Between a servo motor and the strain wave gear above it, one piece must centre both and keep the gear's grease out of the motor. Heights are from the motor's face.
- Motor below: pilot 50 x 3 high, four M5 screws on a 70 circle at 45°, reaching 8.5 in; shaft 14, at 5,000 rpm.
- Gear seat at 17: flange 93, spigot 56 reaching 3 down, O-ring track 61.4 to 65.6 across.
- Eight M5 screws on an 82 circle, first at 22.5°, pass from below into the gear and beyond.
- Shaft seal 14 x 24 x 5. The gear's hub, 24 across, starts at 11.
- Carries the motor's 1.2 kg and 1.6 N m.
- The assembly is lowered through a 100 mm bore.
- 1,000 a year.

Concentricity matters more than strength here, since the load is only the motor's weight and 1.6 N m. The adapter is turned from 6061-T6. The motor's pilot and the seal's seat are cut in one chucking, and the gear's pilot in soft jaws.

It is 93 mm across, like the gear's flange, and passes the 100 mm bore. The pilots are 3.5 mm deep for spigots of 3, so the faces meet and not the spigots.

The seal goes in from the motor's side against a 1.5 mm shoulder. Above that, a recess of 36 mm starts at 10, which leaves 1 mm under the turning hub.

The motor's M5 threads are blind, 10 mm deep. Tapped through, they would cut into the O-ring's track, as their inner edge lies at radius 32.5 and the track ends at 32.8.

CAD program (build123d, mm):

```python
"""Motor adapter. Between the J1 motor and its gear"""

import functools
from math import acos, cos, dist, radians, sin, tan
from build123d import *

PITCH = {3: 0.5, 4: 0.7, 5: 0.8, 6: 1.0}
CLEAR = {3: 3.4, 4: 4.5, 5: 5.5, 6: 6.6, 8: 9.0}
DRILL_POINT = 140
LEAD_IN = 0.5


def polar(r, angle, centre=(0, 0)):
    return (centre[0] + r * cos(radians(angle)), centre[1] + r * sin(radians(angle)))


def ring(d, count, start=0):
    return [polar(d / 2, start + 360 * k / count) for k in range(count)]


ARM_MOTOR = dict(side=60, flange=7.5, length=105.5, pilot=50, spigot=3, circle=70, screw=5, shaft=14, reach=30)
SEAT_H = 17
GEAR_SPIGOT = 3
J1_GEAR = dict(flange=93, body=72, spigot=56, cup=51, output=58, face=55, thick=14, seal=62, screw=5, holes=ring(82, 8, 22.5), out_screw=6, out_holes=ring(32, 8), dowel=polar(22.5, 157.5))
SEAL_D = 24
SEAL_W = 5
SEAL_Z = 3.5
SEAL_LIP = 20
HUB_ROOM = 36
MOTOR_THREAD = 10
SEAT_FLOOR = SEAT_H - GEAR_SPIGOT - 0.5
MOTOR_HOLES = ring(ARM_MOTOR["circle"], 4, 45)


def rounded(corners):
    """A polygon whose corners (x, y, radius) are rounded."""
    ends = []
    for before, corner, after in zip(corners[-1:] + corners[:-1], corners, corners[1:] + corners[:1]):
        tip, r = Vector(*corner[:2]), corner[2] if len(corner) > 2 else 0
        back, on = (Vector(*before[:2]) - tip).normalized(), (Vector(*after[:2]) - tip).normalized()
        half = acos(max(back.dot(on), -1)) / 2
        ends.append((tip + back * r / tan(half), tip + (back + on).normalized() * (r / sin(half) - r), tip + on * r / tan(half)) if r else (tip, None, tip))
    with BuildSketch() as sketch:
        with BuildLine():
            for (start, middle, end), following in zip(ends, ends[1:] + ends[:1]):
                if middle is not None:
                    ThreePointArc(start, middle, end)
                if (following[0] - end).length > 1e-6:
                    Line(end, following[0])
        make_face()
    face = sketch.face()
    return face if face.normal_at().Z > 0 else -face


def chamfered(corners):
    """A half section (radius, z, chamfer) with its chamfers cut."""
    points = []
    for before, corner, after in zip(corners[-1:] + corners[:-1], corners, corners[1:] + corners[:1]):
        cut = corner[2] if len(corner) > 2 else 0
        points += [tuple(c + (o - c) * cut / dist(corner[:2], other[:2]) for c, o in zip(corner[:2], other)) for other in (before, after)] if cut else [corner[:2]]
    return points


def half_section(corners):
    return Plane.XZ * rounded(chamfered(corners))


def level(z, points=((0, 0),), up=True):
    """Places at height z that look up or down."""
    return [Location((x, y, z), (0 if up else 180, 0, 0)) for x, y in points]


def drilled_depth(d, depth):
    return depth + 3 * PITCH[d]


@functools.cache
def tapped(d, depth):
    """A blind tapped hole below z = 0, with its tap drill's run-out and point."""
    core, end = (d - PITCH[d]) / 2, drilled_depth(d, depth)
    with BuildPart() as hole:
        revolve(half_section([(0, 0), (d / 2, 0), (d / 2, -depth), (core, -depth), (core, -end), (0, -end - core / tan(radians(DRILL_POINT / 2)))]), Axis.Z)
    return hole.part


CUT = Mode.SUBTRACT
SEAL_FLOOR = SEAL_Z + SEAL_W
SEAL_SEAT = [(HUB_ROOM / 2, SEAT_FLOOR), (HUB_ROOM / 2, SEAL_FLOOR + 1.5), (SEAL_LIP / 2, SEAL_FLOOR + 1.5), (SEAL_LIP / 2, SEAL_FLOOR), (SEAL_D / 2, SEAL_FLOOR)]
ADAPTER_SECTION = [(J1_GEAR["flange"] / 2, 0, LEAD_IN), (J1_GEAR["flange"] / 2, SEAT_H, LEAD_IN), (J1_GEAR["spigot"] / 2, SEAT_H, LEAD_IN), (J1_GEAR["spigot"] / 2, SEAT_FLOOR), *SEAL_SEAT,
                   (SEAL_D / 2, SEAL_Z, LEAD_IN), (ARM_MOTOR["pilot"] / 2, SEAL_Z), (ARM_MOTOR["pilot"] / 2, 0, LEAD_IN)]

with BuildPart() as adapter:
    revolve(half_section(ADAPTER_SECTION), Axis.Z)
    with Locations(*J1_GEAR["holes"]):
        Hole(CLEAR[J1_GEAR["screw"]] / 2)
    with Locations(*level(0, MOTOR_HOLES, up=False)):
        add(tapped(ARM_MOTOR["screw"], MOTOR_THREAD), mode=CUT)

result = adapter.part
```
